We need the flange for a small sheet cover behind a welding positioner's headstock. The cover is a box, 230 × 230 outside with walls of 1.5, and weighs about 1.5 kg. Its open side joins your piece.

The other side lies on a flat round face of the casting, 404 across, with a 220 opening in the middle through which the motor's rear end projects. Four M5 button-head screws, heads 9.5 across, are set in that face. From its centre they lie at x = ±128, y = -120 and 128, with y up.

Service people take the cover off often to reach the encoder's plug, and shouldn't have to catch loose screws. The headstock tilts 45° either way with the cover on. Nothing may overhang the round face. Quantity: 100 a year.

Screws that stay in the casting call for keyholes. Each has a 10 hole for the head and a 5.5 slot above it, so the cover is hung on and drops 9 until the screws sit at the slots' ends. Tightened, they hold it at any tilt.

A square of 278 leaves at least 11 of sheet outside the screws' centres. Its corners, rounded to 8, reach 193 from the middle, inside the casting's 202.

The opening is 222 square. That is just more than the casting's 220, so nothing gets in the motor's way, and it leaves 2.5 of rim inside the box's walls to weld on. Outside the walls the screw heads have more than 8 clear for the key.

It is laser-cut from 2 DC01, a little thicker than the box, so that it stays flat when the two are welded. The loose rim is small enough to tumble, which rounds its edges for the coating.

The part in FreeCAD (millimetres):

```python
"""Motor cover rim."""

import math
import FreeCAD as App
import Part
from FreeCAD import Vector

RIM_T = 2
MOTOR_COVER, MOTOR_RIM = (230, 230, 74), (278, 278)
MOTOR_SCREWS = [(x, z) for x in (-128, 128) for z in (-120, 128)]
CLEAR = {3: 3.4, 4: 4.5, 5: 5.5, 6: 6.6, 8: 9, 10: 11, 12: 13.5, 16: 17.5, 20: 22}


def rounded_plate(length, width, radius):
    """A plate centred on the origin, with its upright edges rounded."""
    plate = Part.makeBox(length, width, RIM_T, Vector(-length / 2, -width / 2, 0))
    upright = [e for e in plate.Edges if e.BoundBox.ZLength > RIM_T / 2]
    return plate.makeFillet(radius, upright)


def keyhole(angle):
    """A slot for an M5 screw at the origin, and the hole that passes its head."""
    r = CLEAR[5] / 2
    head_x, head_r = 9, 5
    neck = head_x - math.sqrt(head_r**2 - r**2)  # where the slot meets the head hole
    wire = Part.Wire([
        Part.Arc(Vector(0, r, 0), Vector(-r, 0, 0), Vector(0, -r, 0)).toShape(),
        Part.makeLine(Vector(0, -r, 0), Vector(neck, -r, 0)),
        Part.Arc(Vector(neck, -r, 0), Vector(head_x + head_r, 0, 0), Vector(neck, r, 0)).toShape(),
        Part.makeLine(Vector(neck, r, 0), Vector(0, r, 0)),
    ])
    hole = Part.Face(wire).extrude(Vector(0, 0, RIM_T))
    return hole.rotated(Vector(0, 0, 0), Vector(0, 0, 1), angle)


size = MOTOR_RIM
box = MOTOR_COVER
screws = MOTOR_SCREWS
angle = -90

rim = rounded_plate(*size, 8)
rim = rim.cut(rounded_plate(box[0] - 8, box[1] - 8, 3))
for x, y in screws:
    rim = rim.cut(keyhole(angle).translated(Vector(x, y, 0)))

result = rim
Part.show(result)
```
